Job: take the drive from a servomotor to the farthest of three gears that share one axis, in a robot's elbow.

From the motor's flange face:
- The shaft is 24 mm across, with a shoulder at 5 mm and its end at 50 mm, tapped M8. Its key is 8 × 7 × 36 mm, centred at 27.5 mm, and stands 3 mm proud.
- The driven gear has module 2, 52 teeth and a 20° pressure angle. It lies from 100 to 118 mm, its axis 94 mm from the motor's.
- Two other gears on that same axis, each 108 mm across, lie at 32 to 50 mm and 65 to 83 mm. They turn at other speeds and must not be touched.
- The gear goes in with the motor, through a 104 mm hole. The case narrows from 133 mm on.

Expect 8 N m steady and 20 N m peak, both ways, at up to 4,000 rpm in grease. The mate is thinned by 0.05 mm a tooth; aim for 0.1 mm of backlash in all. We build 400 a year.

The driven gear lies well past the shaft's end, so this is a short gear on a long hub. The spacing asks for 94 − 52 = 42 teeth. They are 88 mm over the tips, which passes the 104 mm hole, and 22 mm wide, 2 mm over the mate at each side.

Teeth along the whole length would run into the two other gears. The hub is therefore 42 mm across and clears them by 94 − 21 − 54 = 19 mm.

The tooth load acts 59 mm beyond the shaft. At 20 N m it is about 510 N, so the hub bends with 30 N m, under 5 MPa on 42 mm outside and 24 mm inside. A long screw through the open bore reaches the shaft's thread and clamps the gear from its front face.

It is turned from heat-treated 42CrMo4 and broached. The bore is ground, and the teeth are hobbed on it last. No hardening follows: at 20 N m the flanks see about 360 MPa, and this steel at 30 HRC bears some 700 MPa. That order keeps the overhung teeth true to the bore.

CAD program (CadQuery, mm):

```python
"""J4 pinion. Its z = 0 lies on the shaft's shoulder, 5 mm from the motor's flange face, and z points away from the motor."""

import math
import cadquery as cq

LEAD = 0.8
KEY_SHAFT, KEY_WIDTH, KEY_HEIGHT, KEY_SUNK = 24, 8, 7, 4  # DIN 6885
KEY_ROOM = 0.2
MOTOR_COLLAR = 5
MODULE, TEETH, GEAR_WIDTH = 2, 42, 22
BACKLASH = 0.05
GEAR_CASE_X = 100
WHEEL = 200
PINION_LENGTH = WHEEL + 20 - GEAR_CASE_X - MOTOR_COLLAR


def half_tooth(module, teeth, radius, backlash):
    """Half the angle, in radians, that a 20 degree involute tooth spans at a radius."""
    pitch_r, pressure = module * teeth / 2, math.radians(20)
    roll = math.acos(min(pitch_r * math.cos(pressure) / radius, 1))
    return (math.pi * module / 2 - backlash) / (2 * pitch_r) + math.tan(pressure) - pressure - math.tan(roll) + roll


tip_radius = MODULE * (TEETH / 2 + 1)
root, over = MODULE * (TEETH / 2 - 1.25), tip_radius + 0.2


def flank(side):
    """Points on one side of a gap, from the root outward."""
    points = []
    for k in range(5):
        radius = root + (over - root) * k / 4
        angle = side * (math.pi / TEETH - half_tooth(MODULE, TEETH, radius, BACKLASH))
        points.append((radius * math.cos(angle), radius * math.sin(angle)))
    return points


def bored(bore, length, outside):
    """A turned outline: the outside's corners, closed by a bore with a lead-in at each end."""
    r = bore / 2
    return [(r + LEAD, 0), *outside, (r + LEAD, length), (r, length - LEAD), (r, LEAD)]


hub = KEY_SHAFT / 2 + 9
gear_start = PINION_LENGTH - GEAR_WIDTH
pinion_outline = bored(
    KEY_SHAFT,
    PINION_LENGTH,
    [(hub, 0), (hub, gear_start), (tip_radius, gear_start), (tip_radius, PINION_LENGTH)],
)

# The section of one gap, on +x.
upper, lower = flank(1), flank(-1)
tooth_gap = (
    cq.Workplane("XY", origin=(0, 0, gear_start))
    .moveTo(*lower[0])
    .spline(lower[1:], includeCurrent=True)
    .lineTo(over + MODULE, 0)
    .lineTo(*upper[-1])
    .spline(upper[-2::-1], includeCurrent=True)
    .close()
    .extrude(GEAR_WIDTH)
    .val()
)

# Cuts the gaps of a spur gear; a tooth stands on +x.
tooth_gaps = (
    cq.Workplane("XY")
    .polarArray(0, 180 / TEETH, 360, TEETH)
    .eachpoint(lambda loc: tooth_gap.moved(loc))
)

keyway_top = KEY_SHAFT / 2 - KEY_SUNK + KEY_HEIGHT + KEY_ROOM
keyway = cq.Workplane("XY").box(keyway_top, KEY_WIDTH, PINION_LENGTH, centered=(False, True, False))

result = (
    cq.Workplane("YZ")
    .polyline(pinion_outline)
    .close()
    .revolve(360, (0, 0), (0, 1))
    .cut(tooth_gaps)
    .cut(keyway)
)
```
